- Front half of a cordless handset, 49 x 155 mm; it carries keys, display window and earpiece.
- Datum: x from the centreline, y from the lower end, z toward the user from the plane where the halves meet.
- Rear half: lip 1 high and 0.95 thick, 1.05 inside the outline; ledges to hook under at x = ±8.8, y = 151.4, z = −6; sprung notches at (±19.2, 89) and (±19.2, 135), z = 2.4; holes of 2.4 at (±16.8, 8.7) for 2.2 tapping screws.
- Digit keys 11.1 x 8.4: columns at 0 and ±13.5, four rows every 10.7 from y = 18.3, outer columns 0.7 higher.
- Silver panel 43.4 wide, y = 57.4 to 153.3, back at z = 4.8, around a window 37.8 x 34.4 centred at y = 110.8; stakes of 1.6 at (±9.4, 59.2), (±14.5, 88) and (±14.5, 136); key caps from y = 59.4 to 84.3; earpiece disc 11.8 across in a 13.8 hole at y = 143.
- Receiver 18 across at y = 143.
- Circuit board 1 thick, its key side at z = 0, under a 1 mm rubber mat 42.4 wide, y = 12.3 to 85.5; both have holes of 2 at (±17, 58.7).
- Microphone on the board at y = 7.5.
- 50 N thumb load on window or earpiece.
- 500,000 a year.

I mould it in ABS with 2 mm side walls and a gently crowned face. The digit openings leave 0.2 mm around each key. Under the panel the wall becomes a recessed floor 1.2 mm thick, and around the window a 0.7 mm ledge. With all 50 N on one upright side of that ledge, 3.9 mm from the wall, the floor sees about 23 MPa; the strip below the window must be tested.

Two hooks at the top and four barbs at the sides hold the rear half, and two screw bosses hold the foot. The hooks are 1 mm thick and 9.6 mm long, so a 0.65 mm barb strains them by 1.5 x 0.65 / 9.6² = 1.1%. Mould steel reaches through the floor to form every barb, so no slides are needed, and the panel covers the holes.

Two pins locate mat and board, and side ribs clamp the mat's edge. A ring seats the receiver.

The part in FreeCAD (millimetres):

```python
"""Front shell."""

import FreeCAD as App
import Part
from FreeCAD import Vector
from math import atan2, cos, pi, radians, sin, sqrt, tan

WALL = 2
RIB = 1.3
DRAFT = 1.5
RIB_DRAFT = 0.6
LIP, LIP_WALL, LIP_PLAY = 1, 0.95, 0.1  # the step that joins two shells
WIDTH, LENGTH, FOOT_R, HEAD_R, HEAD_ARC = 49, 155, 9, 13, 95
FACE, CROWN_R, EDGE_R = 7, 300, 2
INSIDE, FLOOR = 4.8, 3.6  # z behind the face, and behind the floor under the panel
PANEL_W, PANEL_Y, PANEL_R, PANEL_ARC, SEAM_GAP = 43.4, (57.4, 153.3), (9.5, 11.5), (85, 75), 0.15
EAR_Y = 143
EAR_SLOT = 13.8
WINDOW_Y, WINDOW, LEDGE = 110.8, (37.8, 34.4), 0.7
STAKES = [(side * x, y) for side in (-1, 1) for x, y in ((9.4, 59.2), (14.5, 88), (14.5, 136))]
STAKE_D = 1.6
HOOKS_X, HOOK_Y, HOOK_W, HOOK_T, HOOK_Z, BARB = (-8.8, 8.8), 151.4, 4.5, 1, -6, 0.65
CATCHES = [(x, y) for x in (-19.2, 19.2) for y in (89, 135)]
CATCH_W = 3.5
CATCH_Z = 2.4
SCREWS = [(-16.8, 8.7), (16.8, 8.7)]
SMALL_SCREW = 2.2
MAT_RIBS_Y = (24, 45, 77)
PILOTS = [(-17, 58.7), (17, 58.7)]  # pins of the front shell through mat and board
KEY, KEY_R, KEY_CORNER_R, KEY_PITCH, KEY_Y, KEY_BOW = (11.5, 8.8), 2.7, 4.4, (13.5, 10.7), 18.3, 135
MAT_Y = (12.3, 85.5)
MAT_T = 1
BOARD_T = 1
PEG_D = 1.8
RECEIVER = (18, 3.4)
SOUND_HOLE = 4.4
MIC_Y = 7.5
MIC_HOLE = 1.4
DIGITS = [(column, row) for row in (3, 2, 1, 0) for column in (-1, 0, 1)]


def outline(width, y0, y1, radii, arcs=(0, 0)):
    """Straight sides, with round corners and ends that may be bowed: radii and arcs are (below, above)."""
    x = width / 2
    corners = []  # start, middle and end of each right-hand corner, from the side to the bowed end
    for end, y, r, arc in ((-1, y0, radii[0], arcs[0]), (1, y1, radii[1], arcs[1])):
        if arc:
            rise = sqrt((arc - r) ** 2 - (x - r) ** 2)
            turn = atan2(rise, x - r)
            center_y = y - end * (arc - rise)
        else:
            turn = pi / 2
            center_y = y - end * r
        corners.append([Vector(x - r + r * cos(a), center_y + end * r * sin(a), 0) for a in (0, turn / 2, turn)])

    def across(p):
        return Vector(-p.x, p.y, 0)

    def end_curve(start, y, stop, arc):
        return Part.Arc(start, Vector(0, y, 0), stop) if arc else Part.LineSegment(start, stop)

    (a, b, c), (d, e, f) = corners
    curves = [
        end_curve(across(c), y0, c, arcs[0]),
        Part.Arc(c, b, a),
        Part.LineSegment(a, d),
        Part.Arc(d, e, f),
        end_curve(f, y1, across(f), arcs[1]),
        Part.Arc(across(f), across(e), across(d)),
        Part.LineSegment(across(d), across(a)),
        Part.Arc(across(a), across(b), across(c)),
    ]
    return Part.Wire([curve.toShape() for curve in curves])


def key_shape(corners, radii):
    """A key's opening, from its corners."""
    points = [Vector(x, y, 0) for x, y in corners]
    rounds = []
    for i, (p, radius) in enumerate(zip(points, radii)):
        u = (points[i - 1] - p).normalize()
        v = (points[(i + 1) % len(points)] - p).normalize()
        half = u.getAngle(v) / 2
        reach = radius / tan(half)
        middle = p + (u + v).normalize() * (radius / sin(half) - radius)
        rounds.append((p + u * reach, middle, p + v * reach))
    edges = []
    for this, following in zip(rounds, rounds[1:] + rounds[:1]):
        edges.append(Part.Arc(*this).toShape())
        edges.append(Part.LineSegment(this[2], following[0]).toShape())
    return Part.Wire(edges)


def tile(y, size, radius, grow=0):
    return outline(size[0] + 2 * grow, y - size[1] / 2 - grow, y + size[1] / 2 + grow, (radius + grow,) * 2)


def plan(wall=0):
    """The handset's outline, drawn in by a wall."""
    return outline(WIDTH - 2 * wall, wall, LENGTH - wall, (FOOT_R - wall, HEAD_R - wall), (0, HEAD_ARC - wall))


def panel_shape(grow=0):
    return outline(PANEL_W + 2 * grow, PANEL_Y[0] - grow, PANEL_Y[1] + grow, [r + grow for r in PANEL_R], [r + grow for r in PANEL_ARC])


def digit_shape(column, row):
    """The rows bow upward at the sides; the keypad's two lower corners are rounder."""
    corners = [(column * KEY_PITCH[0] + u * KEY[0] / 2, KEY_Y + row * KEY_PITCH[1] + v * KEY[1] / 2) for u, v in ((-1, -1), (1, -1), (1, 1), (-1, 1))]
    radii = [KEY_CORNER_R if (column, row) == (side, 0) else KEY_R for side in (-1, 1)] + [KEY_R, KEY_R]
    return key_shape([(x, y + x * x / (2 * KEY_BOW)) for x, y in corners], radii)


def crown():
    """All that lies behind the handset's curved face."""
    return Part.makeCylinder(CROWN_R, LENGTH + 10, Vector(0, -5, FACE - CROWN_R), Vector(0, 1, 0))


def prism(wire, z, height):
    return Part.Face(wire).extrude(Vector(0, 0, height)).translated(Vector(0, 0, z))


def drafted_plan(wall, height):
    """The handset's outline raised from z = 0, with draft."""
    top = plan(wall + height * tan(radians(DRAFT))).translated(Vector(0, 0, height))
    return Part.makeLoft([plan(wall), top], True, True)


def boss(spots, d, root, tip, draft=RIB_DRAFT):
    """Round posts or cores, d across at the tip and wider at the root."""
    height = abs(tip - root)
    root_r = d / 2 + height * tan(radians(draft))
    return [Part.makeCone(root_r, d / 2, height, Vector(x, y, root), Vector(0, 0, tip - root)) for x, y in spots]


def blades(spots, size, root, tip):
    """Rectangular ribs or cores that reach down from the root and narrow toward the tip."""
    height = root - tip
    x, y = size[0] / 2, size[1] / 2
    inset = height * tan(radians(RIB_DRAFT))
    shapes = []
    for spot in spots:
        blade = Part.makeWedge(-x, 0, -y, -y + inset, -x + inset, x, height, y, y - inset, x - inset)
        blade.Placement = App.Placement(Vector(spot[0], spot[1], root), App.Rotation(Vector(1, 0, 0), -90))
        shapes.append(blade)
    return shapes


def floor_pins(spots, d):
    """Round cores as thick as the floor."""
    return [Part.makeCylinder(d / 2, INSIDE - FLOOR, Vector(x, y, FLOOR)) for x, y in spots]


def side_profile(points, x, width):
    """A profile of (y, z) points, extruded to a width centred on x."""
    corners = [Vector(x - width / 2, y, z) for y, z in points]
    return Part.Face(Part.makePolygon(corners + corners[:1])).extrude(Vector(width, 0, 0))


shell = drafted_plan(0, FACE + 1).common(crown())
front = max(shell.Faces, key=lambda face: face.CenterOfMass.z)
shell = shell.makeFillet(EDGE_R, front.Edges)
shell = shell.cut(drafted_plan(WALL, INSIDE))
shell = shell.cut(prism(plan(wall=WALL - LIP_WALL - LIP_PLAY), 0, LIP + LIP_PLAY))

# floor under the panel
floor = prism(plan(wall=WALL / 2), FLOOR, INSIDE - FLOOR)
floor = floor.common(Part.makeCylinder(KEY_BOW, FACE, Vector(0, PANEL_Y[0] - 1.4 + KEY_BOW, 0)))
shell = shell.fuse(floor)

# receiver's seat, open toward the hooks
seat = Part.makeCylinder(RECEIVER[0] / 2 + 1.3, 2.5, Vector(0, EAR_Y, FLOOR - 2.5))
seat = seat.cut(Part.makeCylinder(RECEIVER[0] / 2 + 0.1, 2.5, Vector(0, EAR_Y, FLOOR - 2.5)))
seat = seat.cut(Part.makeBox(2 * RECEIVER[0], RECEIVER[0] / 2, 2.5, Vector(-RECEIVER[0], EAR_Y + RECEIVER[0] / 4, FLOOR - 2.5)))
shell = shell.fuse(seat)

# ribs that clamp the mat, and tie the catches to the wall
for ys, tip in ((MAT_RIBS_Y, MAT_T - 0.15), ({y + 0.8 for _, y in CATCHES}, LIP + LIP_PLAY)):
    spots = [(side * (WIDTH / 2 - 3.1), y) for side in (-1, 1) for y in ys]
    shell = shell.fuse(blades(spots, (2.4, RIB), INSIDE, tip))

shell = shell.fuse(boss(PILOTS, PEG_D, INSIDE, -BOARD_T))
shell = shell.fuse(boss(PILOTS, PEG_D - 0.8, -BOARD_T, -BOARD_T - 0.8, 26))
shell = shell.fuse(boss(SCREWS, 2.1 * SMALL_SCREW, INSIDE, 0))
shell = shell.cut(boss(SCREWS, 0.8 * SMALL_SCREW, 0, INSIDE + 0.5))

for x in HOOKS_X:
    back, tip = HOOK_Y - HOOK_T, HOOK_Z - 2
    hook = side_profile(
        [(back - 0.1, FLOOR), (back, tip), (HOOK_Y - 0.1, tip), (HOOK_Y + BARB, HOOK_Z - 0.5), (HOOK_Y + BARB, HOOK_Z), (HOOK_Y, HOOK_Z), (HOOK_Y, FLOOR)],
        x,
        HOOK_W,
    )
    shell = shell.fuse(hook)

for x, y in CATCHES:  # barbs for the rear shell's catches; the lower pair also stops the board
    catch = side_profile(
        [(0, FLOOR), (0, CATCH_Z), (-BARB, CATCH_Z), (-BARB, CATCH_Z - 0.35), (0.05, LIP + LIP_PLAY), (0.1, 0), (RIB, 0), (RIB + 0.05, FLOOR)],
        x,
        CATCH_W,
    )
    shell = shell.fuse(catch.translated(Vector(0, y + 0.1, 0)))

# the steel that reaches through the front shell's floor to form the barbs
for spots, size, z in (([(x, HOOK_Y + 0.45) for x in HOOKS_X], (HOOK_W + 0.3, 1.2), HOOK_Z), ([(x, y - 1.1) for x, y in CATCHES], (CATCH_W + 0.5, 2.5), CATCH_Z)):
    shell = shell.cut(blades(spots, size, INSIDE, z))

shell = shell.cut(prism(panel_shape(SEAM_GAP), INSIDE, FACE))

# openings for key caps, display, sound and stakes
keypad = prism(panel_shape(-1.2), FLOOR, INSIDE - FLOOR)
keypad = keypad.common(Part.makeBox(WIDTH, MAT_Y[1], FACE, Vector(-WIDTH / 2, 0, 0)))
keypad = keypad.cut(floor_pins(STAKES, STAKE_D + 2.2))
shell = shell.cut([keypad, prism(tile(WINDOW_Y, WINDOW, 1, -LEDGE), FLOOR, INSIDE - FLOOR)])

# sound holes; the floor between them carries the panel's earpiece disc
sound_r = (EAR_SLOT - SOUND_HOLE) / 2
sound_spots = [(sound_r * cos(radians(a)), EAR_Y + sound_r * sin(radians(a))) for a in (30, 150, 270)]
shell = shell.cut(floor_pins(sound_spots, SOUND_HOLE))
shell = shell.cut(floor_pins(STAKES, STAKE_D + 0.2))

shell = shell.cut([prism(digit_shape(*key), INSIDE, FACE) for key in DIGITS])
shell = shell.cut(Part.makeCylinder(MIC_HOLE / 2, FACE, Vector(0, MIC_Y, INSIDE)))

result = shell.removeSplitter()
Part.show(result)
```
